On a robot's tool plate, this part carries an electrical module 56 mm further out than the plate's own flat. Measured from the flat, the plate has a ledge 89 mm wide and 13 mm below its top. The ledge's back wall is a 75 mm arc centred 79.5 mm inside. In it are M6 threads at ±36.5 mm, 6 mm in, and 5.1 mm dowel holes at ±28 mm, 4.5 mm in. The module needs an identical ledge. A strap of 62 x 22.5 x 3.5 mm ties the bottom of each joint, from 13 mm outside to 9.5 mm inside, with M4 screws at 0 and ±24 mm, 7 mm outside and 4 mm inside the joint, seated 3.8 mm above the underside. Plate and module are 45 mm high, the plate 159 mm wide and the module 133 mm; 180 mm of width is free. A cable tug brings 12.9 N m. Coolant mist; 400 a year.

Each end copies what it meets: a lip towards the plate, a ledge towards the module. I mill it from 6061-T6 and anodise it against the mist. The load is small, so 7075 would gain nothing.

The lip is 88.4 mm wide in the 89 mm ledge, and its arc stays 0.6 mm clear, so the joint face sets its depth and the dowels alone locate it sideways. They are pressed into the lip and slip into the plate. Round reliefs at the lip's roots let a cutter finish the flanks right down to the joint face. The screw heads sink into counterbores 6.5 mm deep.

Underneath, a recess at each end takes its share of a strap, with three M4 threads. At 12.9 N m a strap sees about 300 N.

The block is 159 mm wide and otherwise solid. It weighs about 1 kg; pockets would save some of that, but cost machining. Two M5 threads in the outer face, 147 mm apart, take a bracket.

The part in FreeCAD (millimetres):

```python
"""Spacer."""

import math

import FreeCAD as App
import Part
from FreeCAD import Vector


class Thread:
    def __init__(self, d, pitch, core, clear):
        self.d = d
        self.pitch = pitch
        self.core = core
        self.clear = clear


M4 = Thread(4, 0.7, 3.3, 4.5)
M5 = Thread(5, 0.8, 4.2, 5.5)
M6 = Thread(6, 1, 5, 6.6)
DRILL_POINT = 140
PITCHES_UNDER_TAP = 2
LEAD = 0.3  # lead-in of the dowel holes
EDGE = 0.5  # chamfer of the blocks' outer edges
CORNER_R = 1
DOWEL_PRESS_D = 4.98
DOWEL_SLIP_D = 5.1
PLATE_W, PLATE_H = 159, 45
HALF = PLATE_W / 2
LEDGE_HALF, LEDGE_Z, LEDGE_ARC_R, LEDGE_CORNER_R = 44.5, 32, 75, 3.2
LEDGE_BEVEL, BEVEL_HALF, BEVEL_RUNOUT_R = 1.5, 41.3, 2
SCALLOP_R, SCALLOP_DEPTH = 5, 0.9
LEDGE_SCREWS = [(-36.5, 6), (36.5, 6)]
LEDGE_DOWELS = [(-28, 4.5), (28, 4.5)]
LEDGE_THREAD_DEPTH, LEDGE_DOWEL_DEPTH = 12, 10.5
LIP_HALF, LIP_ARC_R, LIP_CORNER_R = 44.2, 75.6, 2.9
LIP_BORE_D, LIP_BORE_DEPTH = 10.5, 6.5
RELIEF_R, RELIEF_END = 3.25, (46.4, -1.4)
RELIEF_START = (LIP_HALF + RELIEF_R, 3)
RECESS_W, CLEAT_SEAT_Z, STEP_DEPTH = 64, 3.8, 13.8
RECESS_DEPTH, RECESS_R = 10, 3.2
CLEAT_XS, MODULE_ROW_Y, FLAT_ROW_Y = (-24, 0, 24), -7, 4
CLEAT_THREAD_DEPTH = 8
SPACER_L = 56
BRACKET_HOLES = [(-73.5, 16), (73.5, 16)]
BRACKET_THREAD_DEPTH = 10
TO_FRONT = App.Rotation(Vector(1, 0, 0), 90)
TO_FLOOR = App.Rotation(Vector(1, 0, 0), 180)


def drill_depth(thread, depth):
    return depth + PITCHES_UNDER_TAP * thread.pitch


def ledge_corner(half, arc_r, corner_r):
    """Centre of the right-hand corner of a ledge or lip, and where the corner runs into the arc of the back wall or lip."""
    x = half - corner_r
    y = HALF - math.sqrt((arc_r + corner_r) ** 2 - x**2)
    share = arc_r / (arc_r + corner_r)
    return (x, y), (x * share, HALF + (y - HALF) * share)


MODULE_CLEAT_THREADS, FLAT_CLEAT_THREADS = ([(x, y) for x in CLEAT_XS] for y in (MODULE_ROW_Y, FLAT_ROW_Y))


def turned(*profile):
    """A solid of revolution about z from (radius, z) points."""
    points = [Vector(r, 0, z) for r, z in profile]
    face = Part.Face(Part.makePolygon(points + points[:1]))
    return face.revolve(Vector(0, 0, 0), Vector(0, 0, 1), 360)


def point_length(d):
    return d / 2 / math.tan(math.radians(DRILL_POINT / 2))


def bore(d, depth, lead=0.0, pointed=False):
    """A hole down from z = 0, with a lead-in."""
    mouth = [(d / 2 + lead, 0), (d / 2, -lead)] if lead else [(d / 2, 0)]
    return turned((0, 0), *mouth, (d / 2, -depth), (0, -depth - pointed * point_length(d)))


def tapped(thread, depth, pointed=True):
    """A blind thread down from z = 0, with the tap drill's run-on."""
    r, core, end = thread.d / 2, thread.core / 2, drill_depth(thread, depth)
    return turned((0, 0), (r, 0), (r, -depth), (core, -depth), (core, -end), (0, -end - pointed * point_length(thread.core)))


def spots(points, z, turn=App.Rotation()):
    return [App.Placement(Vector(x, y, z), turn) for x, y in points]


def face_spots(points, y, turn=TO_FRONT):
    return [App.Placement(Vector(x, y, z), turn) for x, z in points]


def placed(shape, places):
    """Copies of a shape, one at each placement."""
    return [shape.transformed(place.toMatrix()) for place in places]


def line(a, b):
    return Part.LineSegment(a, b).toShape()


def arc(a, b, c):
    return Part.Arc(a, b, c).toShape()


def slot(start, end, r):
    """The outline of a slot between two end centres."""
    along = (end - start).normalize() * r
    across = Vector(-along.y, along.x, 0)
    return Part.Wire([
        arc(start + across, start - along, start - across),
        line(start - across, end - across),
        arc(end - across, end + along, end + across),
        line(end + across, start + across),
    ])


def rounded_box(width, length, z0, z1, r, y=0.0):
    """A block with round upright corners, centred on (0, y)."""
    box = Part.makeBox(width, length, z1 - z0, Vector(-width / 2, y - length / 2, z0))
    return box.makeFillet(r, [e for e in box.Edges if e.BoundBox.ZLength > (z1 - z0) / 2])


def slab(width, length, z0, z1, y=0.0):
    """A block with round upright corners and chamfered top and bottom edges."""
    block = rounded_box(width, length, z0, z1, CORNER_R, y)
    return block.makeChamfer(EDGE, [e for e in block.Edges if e.BoundBox.ZLength < EDGE])


def tongue(half, arc_r, corner_r):
    """The outline of a ledge or of the lip that lies on it."""
    (x, y), blend = ledge_corner(half, arc_r, corner_r)
    angle = math.atan2(blend[1] - y, blend[0] - x) / 2
    mid = (x + corner_r * math.cos(angle), y + corner_r * math.sin(angle))
    front_left, front_right = Vector(-half, -EDGE, LEDGE_Z), Vector(half, -EDGE, LEDGE_Z)
    left, right = Vector(-half, y, LEDGE_Z), Vector(half, y, LEDGE_Z)
    blend_left, blend_right = (Vector(side * blend[0], blend[1], LEDGE_Z) for side in (-1, 1))
    mid_left, mid_right = (Vector(side * mid[0], mid[1], LEDGE_Z) for side in (-1, 1))
    return Part.Face(Part.Wire([
        line(left, front_left),
        line(front_left, front_right),
        line(front_right, right),
        arc(right, mid_right, blend_right),
        arc(blend_right, Vector(0, HALF - arc_r, LEDGE_Z), blend_left),
        arc(blend_left, mid_left, left),
    ]))


def ledge_mouth():
    """Rounds the corners at the ledge's mouth."""
    x, r = LEDGE_HALF + CORNER_R, CORNER_R
    k = r * math.sqrt(0.5)
    a, b = Vector(-x, -r, LEDGE_Z), Vector(x, -r, LEDGE_Z)
    c, d = Vector(x, 0, LEDGE_Z), Vector(x - r, r, LEDGE_Z)
    e, f = Vector(r - x, r, LEDGE_Z), Vector(-x, 0, LEDGE_Z)
    outline = Part.Wire([
        line(a, b),
        line(b, c),
        arc(c, Vector(x - k, r - k, LEDGE_Z), d),
        line(d, e),
        arc(e, Vector(k - x, r - k, LEDGE_Z), f),
        line(f, a),
    ])
    return Part.Face(outline).extrude(Vector(0, 0, PLATE_H - LEDGE_Z))


def ledge():
    """What is cut from a flat to take a module: the ledge with its threads and dowel holes, and the recess for the strap (the cleat) with its own threads."""
    cuts = [tongue(LEDGE_HALF, LEDGE_ARC_R, LEDGE_CORNER_R).extrude(Vector(0, 0, PLATE_H - LEDGE_Z))]
    bevel_depth = LEDGE_BEVEL + 0.2
    bevel = []
    for depth in (0, bevel_depth):
        start, end = (Vector(side * BEVEL_HALF, LEDGE_BEVEL - BEVEL_RUNOUT_R, LEDGE_Z - depth) for side in (-1, 1))
        bevel.append(slot(start, end, BEVEL_RUNOUT_R - depth))
    cuts.append(Part.makeLoft(bevel, True, True))
    cuts.append(Part.makeCylinder(SCALLOP_R, LEDGE_BEVEL, Vector(0, SCALLOP_DEPTH - SCALLOP_R, LEDGE_Z - LEDGE_BEVEL)))
    cuts.append(ledge_mouth())
    cuts += placed(tapped(M6, LEDGE_THREAD_DEPTH), spots(LEDGE_SCREWS, LEDGE_Z))
    cuts += placed(bore(DOWEL_SLIP_D, LEDGE_DOWEL_DEPTH, LEAD, pointed=True), spots(LEDGE_DOWELS, LEDGE_Z))
    cuts.append(rounded_box(RECESS_W, 2 * RECESS_DEPTH, 0, CLEAT_SEAT_Z, RECESS_R))
    cuts += placed(tapped(M4, CLEAT_THREAD_DEPTH), spots(FLAT_CLEAT_THREADS, CLEAT_SEAT_Z, TO_FLOOR))
    return cuts


def module(width, length, z0=0.0):
    """A module's block with its lip: root reliefs, counterbored screw holes and reamed dowel holes."""
    lip_height = PLATE_H - LEDGE_Z
    lip = tongue(LIP_HALF, LIP_ARC_R, LIP_CORNER_R).extrude(Vector(0, 0, lip_height))
    block = slab(width, length, z0, PLATE_H, -length / 2).fuse(lip).removeSplitter()
    cuts = []
    for side in (-1, 1):
        start, end = (Vector(side * x, y, LEDGE_Z) for x, y in (RELIEF_START, RELIEF_END))
        cuts.append(Part.Face(slot(start, end, RELIEF_R)).extrude(Vector(0, 0, lip_height)))
    for x, y in LEDGE_SCREWS:
        cuts.append(Part.makeCylinder(M6.clear / 2, lip_height, Vector(x, y, LEDGE_Z)))
        cuts.append(Part.makeCylinder(LIP_BORE_D / 2, LIP_BORE_DEPTH, Vector(x, y, PLATE_H - LIP_BORE_DEPTH)))
    cuts += placed(bore(DOWEL_PRESS_D, lip_height, LEAD), spots(LEDGE_DOWELS, PLATE_H))
    for tool in cuts:
        block = block.cut(tool)
    return block


spacer = module(PLATE_W, SPACER_L)
cuts = [tool.translated(Vector(0, -SPACER_L, 0)) for tool in ledge()]
cuts.append(rounded_box(RECESS_W, 2 * STEP_DEPTH, 0, CLEAT_SEAT_Z, RECESS_R))
cuts += placed(tapped(M4, CLEAT_THREAD_DEPTH), spots(MODULE_CLEAT_THREADS, CLEAT_SEAT_Z, TO_FLOOR))
cuts += placed(tapped(M5, BRACKET_THREAD_DEPTH), face_spots(BRACKET_HOLES, -SPACER_L))
for tool in cuts:
    spacer = spacer.cut(tool)

result = spacer.removeSplitter()
Part.show(result)
```
